Design the cover that keeps a sliding battery in its place in a mobile robot and carries two light devices above it. One per robot, 300 a year.

Datum: the robot's axis on the top of the base plate; x right, y forward, z up, in mm.

- Battery: 196 × 210 × 128 high, centred at y 33, underside at z 25. It leaves to the front, so that end stays open.
- A foam pad, 80 × 60 and squeezed to 4 mm, sits behind the battery at z 58. In a hard stop in reverse it passes on 34 N. Another 4 mm pad lies on top.
- Leads run back along the plate from 70 mm either side of the axis and must not meet a cut edge.
- A sensor tray, underside at z 165, takes M4 screws at (±70, 64) and (±70, 104). A router at the same height takes M4 at (±56, −6).
- The base plate can be tapped where needed.

The battery needs walls on three sides and a roof, with the front left open. One 2 mm aluminium sheet, laser-cut and folded, gives all of that: a saddle 80 mm long over the pack, and a strap that runs back along the roof and down behind it.

The saddle leaves 1.5 mm on each side of the pack. Roof and strap stand 4 mm off it, the thickness of the squeezed pads. The strap is 128 mm wide, so its edges end 64 mm from the axis, 6 mm short of the leads.

With 34 N at z 58 on a span of 157 mm, the strap sees 1.24 N m. Over a section modulus of 85 mm³ that is 15 MPa, far below yield.

Six 7.1 mm holes take clinched standoffs that rise 6 mm above the roof, to the tray and router at z 165. Their heads lie flush below, so nothing catches the battery. Six screws hold the feet.

The model, in OpenSCAD:

```openscad
// Battery cover. A tunnel that is open to the front: a saddle over the battery, and a strap down its back; z = 0 is its top.

$fn = 96;
eps = 0.1;

BASE_Z0 = 72;
BASE_T = 6;
BATTERY = [196, 210, 128];
BATTERY_Y = 33;
BATTERY_PLAY = 1.5;
SHEET_T = 2;
BEND_R = 2;
COVER_Z = 237;
COVER_SADDLE = [36, 116];
COVER_FOOT = 22;
COVER_STRAP = 128;  // the strap's edges end 6 mm short of the leads that run back on either side
COVER_STRAP_SCREW_X = 35;
PAD_GAP = 4;
ROUTER = [100, 64, 26];
ROUTER_Y = -6;
CLEAR_M4 = 4.5;
STANDOFF_D = 7.1;  // self-clinching standoff M4

function both_sides(points) = [for (side = [1, -1], p = points) [side * p.x, p.y]];

BASE_Z1 = BASE_Z0 + BASE_T;
BATTERY_FRONT = BATTERY_Y + BATTERY.y / 2;
COVER_SIDE = BATTERY.x / 2 + BATTERY_PLAY + SHEET_T;
COVER_BACK = BATTERY_FRONT - BATTERY.y - PAD_GAP - SHEET_T;
COVER_HOLES = both_sides([
    [COVER_SIDE + 13, COVER_SADDLE[0] + 12],
    [COVER_SIDE + 13, COVER_SADDLE[1] - 12],
    [COVER_STRAP_SCREW_X, COVER_BACK - 13]
]);
TRAY_HOLES = both_sides([[70, 64], [70, 104]]);
ROUTER_HOLES = both_sides([[ROUTER.x / 2 + 6, ROUTER_Y]]);

// Direction of the run from corner a to corner b.
function heading(a, b) = let (v = [b.x - a.x, b.y - a.y]) v / norm(v);

// Points along corners [x, y, radius], moved by inset to the left of their run.
function path(corners, inset = 0) = let (last = len(corners) - 1) [
    for (k = [0 : last])
        let (
            come = heading(corners[max(k, 1) - 1], corners[max(k, 1)]),
            go = heading(corners[min(k, last - 1)], corners[min(k, last - 1) + 1]),
            bend = atan2(cross(come, go), come * go),
            mitre = [-come.y - go.y, come.x + go.x] / (1 + come * go),
            point = [corners[k].x, corners[k].y] + mitre * inset,
            radius = corners[k][2] > 0 ? corners[k][2] - sign(bend) * inset : 0,
            centre = point + mitre * sign(bend) * radius,
            start = atan2(-come.x * sign(bend), come.y * sign(bend)),
            steps = radius > 0 ? ceil($fn * abs(bend) / 360) : 0
        )
        for (i = [0 : steps])
            steps == 0 ? point
                : let (a = start + bend * i / steps) centre + radius * [cos(a), sin(a)]
];

// The section of an even wall that lies to the left of the corners' run.
module strip(corners, thickness) {
    outer = path(corners);
    inner = path(corners, thickness);
    polygon(concat(outer, [for (k = [len(inner) - 1 : -1 : 0]) inner[k]]));
}

foot = BASE_Z1 + SHEET_T - COVER_Z;
outer = BEND_R + SHEET_T;
strap = [
    [COVER_SADDLE[1], 0, 0],
    [COVER_BACK, 0, outer],
    [COVER_BACK, foot, BEND_R],
    [COVER_BACK - COVER_FOOT, foot, 0]
];
leg = [
    [COVER_SIDE + COVER_FOOT, foot, 0],
    [COVER_SIDE, foot, BEND_R],
    [COVER_SIDE, 0, outer]
];
saddle = concat(leg, [for (k = [len(leg) - 1 : -1 : 0]) [-leg[k].x, leg[k].y, leg[k][2]]]);

// Holes right through, along z.
module holes(points, d) {
    for (p = points)
        translate([p.x, p.y, foot - SHEET_T - eps])
            cylinder(d = d, h = SHEET_T - foot + 2 * eps);
}

difference() {
    union() {
        rotate([90, 0, 90])
            linear_extrude(COVER_STRAP, center = true)
                strip(strap, SHEET_T);
        translate([0, COVER_SADDLE[1], 0])
            rotate([90, 0, 0])
                linear_extrude(COVER_SADDLE[1] - COVER_SADDLE[0])
                    strip(saddle, SHEET_T);
    }
    holes(COVER_HOLES, CLEAR_M4);
    holes(concat(TRAY_HOLES, ROUTER_HOLES), STANDOFF_D);
}
```
